Two flexible 16 mm² copper cables, each carrying up to 80 A, start from the underside of a 3 mm copper busbar in a consumer unit, and each needs a part that gathers all its strands and joins them to the bar for good. The bar's flat underside is 24 mm wide and 12 mm deep from its rear edge, where the cables leave; their axes lie 9.5 and 19.5 mm from one side edge. An insulating shroud leaves each part a room 8 mm wide and 7 mm high under the bar. The unit hangs indoors at -5 to 35 °C, and at two per unit 100,000 parts are needed a year.

Loose strands would splay under a welding electrode, so each cable end is held in a short copper sleeve. One squeeze of a resistance welder then fuses strands, sleeve and busbar, and leaves no screw that could work loose.

The sleeve is square, 6 mm outside, because a flat side lies on the bar where a round tube would touch along a line. Its outer corners have a 1.1 mm radius, which leaves a flat 3.8 mm wide. Over 12 mm that is 46 mm², or 80 / 46 = 1.7 A/mm² across the joint. The 12 mm length uses all of the bar's flat.

The bore is 4.6 mm square, about 21 mm². The 16 mm² of copper fills three quarters of it, so the strands go in without being trimmed. As a round bundle they are some 5.2 mm across, so each cable end is first pressed square, to 4.5 mm. The walls are 0.7 mm.

The section is constant, so the sleeves are sawn from drawn square tube of ETP copper and tumbled to take off the burrs.

CAD program (FreeCAD, mm):

```python
"""Feed sleeve. Holds all the strands of a 16 mm2 feed. On the bench, one squeeze of a resistance welder fuses strands, sleeve and bar over its whole length.
Drawn upright: Z runs along the cable's axis, and z = 0 lies at the bar's rear edge."""

import FreeCAD as App
import Part
from FreeCAD import Vector

FLOOR_R = 0.4
CRIMPED = {6: 2.8, 16: 4.6, 25: 5.8}  # thickness of a crimped ferrule, by mm2 of its cable; the one for 16 is also the side of the sleeve's bore
FEED_SLEEVE = 6
FEED_SLEEVE_R = 1.1
FEED_LAP = 12


def centred(width, height, length, r):
    """A box centred on the Z axis, standing on z = 0, with its upright edges rounded."""
    box = Part.makeBox(width, height, length, Vector(-width / 2, -height / 2, 0))
    upright = [e for e in box.Edges if abs(e.CenterOfMass.z - length / 2) < 1e-6]
    return box.makeFillet(r, upright)


sleeve = centred(FEED_SLEEVE, FEED_SLEEVE, FEED_LAP, FEED_SLEEVE_R)
sleeve = sleeve.cut(centred(CRIMPED[16], CRIMPED[16], FEED_LAP, FLOOR_R))

result = sleeve
Part.show(result)
```
